Case for a removable battery in a forearm pod, changed by feel with one hand. Two per product, 500 a year.

Datum: centre of the pod; y along it, z up from its underside.
- Cell: soft pouch, 20 × 52.5 × 8 mm. Leave 1 mm at its -y end for tabs and 1 mm above it for swelling.
- A separate flat floor, 0.8 mm thick, closes the underside at z = 1.
- Bay: 23.1 mm wide up to z = 5, where its 25.4 mm wide sides end. End faces at y = -28.35 and y = 28.8.
- The -y face has a slot 16.6 mm wide and 1.5 mm deep, from z = 8.35 to 9.95. The battery hooks in there and swings down through 12°.
- At the +y end a sprung barb, 16 mm wide, reaches in 0.8 mm from z = 9 to 10.5. Beside it the bay's end wall leans in toward the floor, to y = 27.95 at z = 1.
- Sprung pins meet the -y end at x = ±2, z = 5.5. The contact studs have a 2 mm shank and a 3 mm head, 0.4 mm thick.
- Worn daily; dropped at times.

This is a thin box with a hook, a notch and a stepped side. At 500 a year it is sintered in PA12, which needs no tool and is tough enough for drops. The outside is painted.

The lower part is 22.8 mm wide, to drop between the bay's walls. Above z = 5.15 it widens to 25.4 mm, flush with the bay's sides. The room inside is 21 × 53.9 mm, under a 0.9 mm roof. Over floor and cell 1.1 mm is left for swelling.

A toe 16 mm wide and 1.5 mm long fits the slot and is the pivot. The lower edge of the other end is cut back by 1 mm in a wedge, because that edge stands further out while the battery is tilted.

The end walls differ. The +y wall is 1.9 mm, since the barb's notch takes 0.9 mm of it. The -y wall is 1.2 mm and holds both studs, with their heads sunk 0.4 mm so that nothing catches on the way in.

CAD program (build123d, mm):

```python
"""Battery shell."""

from functools import cache
from build123d import *

LEAD_IN = 0.3
PRINT_PLAY = 0.15
GLUE_PLAY = 0.04
POD_W = 25.4
POD_H = 11.8
POD_EDGE = 4.5
BAY_FLOOR = 1
BAY_SIDE = 5
PACK_W = 22.8
PACK_L = 57
PACK_Y = 0.3
PACK_WALL = 0.9
PACK_EDGE = 4
PACK_ROOF_R = 1.8
CONTACT_PITCH = 4
CONTACT_Z = 5.5
CONTACT_D = 2
CONTACT_HEAD_D = 3
CONTACT_HEAD_T = 0.4
CATCH_W = 16
BARB = 0.8
BARB_Z = 9
TOE = 1.5
TOE_Z = (8.5, 9.8)
PACK_HEEL = 1
PACK_END_WALLS = (1.2, 1.9)


def rounded(*corners):
    """A face through corners (x, y) or (x, y, radius)."""
    face = Face(Wire.make_polygon([c[:2] for c in corners]))
    for x, y, radius in (c for c in corners if len(c) > 2):
        face = face.fillet_2d(radius, [face.vertices().sort_by_distance((x, y, 0))[0]])
    return face if face.normal_at().Z > 0 else -face


def both(size, middle=0.0):
    return middle - size / 2, middle + size / 2


PACK_ENDS = both(PACK_L, PACK_Y)
PACK_ROOM = (PACK_ENDS[0] + PACK_END_WALLS[0], PACK_ENDS[1] - PACK_END_WALLS[1])


def ledge(*corners, grow=0.0):
    """A bar across the pod, as wide as the catch, through corners (y, z)."""
    with BuildPart() as bar:
        with BuildSketch(Plane.YZ):
            add(rounded(*corners))
            if grow:
                offset(amount=grow, kind=Kind.INTERSECTION)
        extrude(amount=CATCH_W / 2 + 2 * grow, both=True)
    return bar.part


def pack_toe(grow=0.0):
    y, (low, high) = PACK_ENDS[0], TOE_Z
    return ledge((y, low), (y, high), (y - TOE, high), (y - TOE, low + LEAD_IN), grow=grow)


def pack_heel():
    """The wedge that is taken off the battery, so that it swings in about its toe; in the bay it takes the contacts' thrust."""
    y = PACK_ENDS[1]
    return Solid.extrude(Plane.YZ.offset(-POD_W) * rounded((y - PACK_HEEL, BAY_FLOOR), (y, BAY_FLOOR), (y, BARB_Z - 0.6)), (2 * POD_W, 0, 0))


def catch_barb(grow=0.0):
    y = PACK_ENDS[1]
    return ledge((y, BARB_Z), (y, BARB_Z + 1.5), (y - BARB, BARB_Z + LEAD_IN), (y - BARB, BARB_Z), grow=grow)


@cache
def make_battery_shell():
    with BuildPart() as shell:
        for inset, (start, end), edge, mode in ((0, PACK_ENDS, PACK_EDGE, Mode.ADD), (PACK_WALL, PACK_ROOM, PACK_ROOF_R, Mode.SUBTRACT)):
            half, top = PACK_W / 2 - inset, POD_H - inset
            with BuildSketch(Plane.XZ.offset(-end)):
                add(rounded((-half, BAY_FLOOR), (half, BAY_FLOOR), (half, top, edge), (-half, top, edge)))
                if not inset:
                    add(rounded((-POD_W / 2, BAY_SIDE + PRINT_PLAY), (POD_W / 2, BAY_SIDE + PRINT_PLAY), (POD_W / 2, top, POD_EDGE), (-POD_W / 2, top, POD_EDGE)))
            extrude(amount=end - start, mode=mode)
        add(pack_heel(), mode=Mode.SUBTRACT)
        add(pack_toe())
        add(catch_barb(0.1), mode=Mode.SUBTRACT)
        with Locations(*(Pos(x, PACK_ENDS[0], CONTACT_Z) * Rot(X=90) for x in both(CONTACT_PITCH))):
            CounterBoreHole((CONTACT_D + GLUE_PLAY) / 2, CONTACT_HEAD_D / 2 + 0.05, CONTACT_HEAD_T, 2)
    return shell.part


result = make_battery_shell()
```
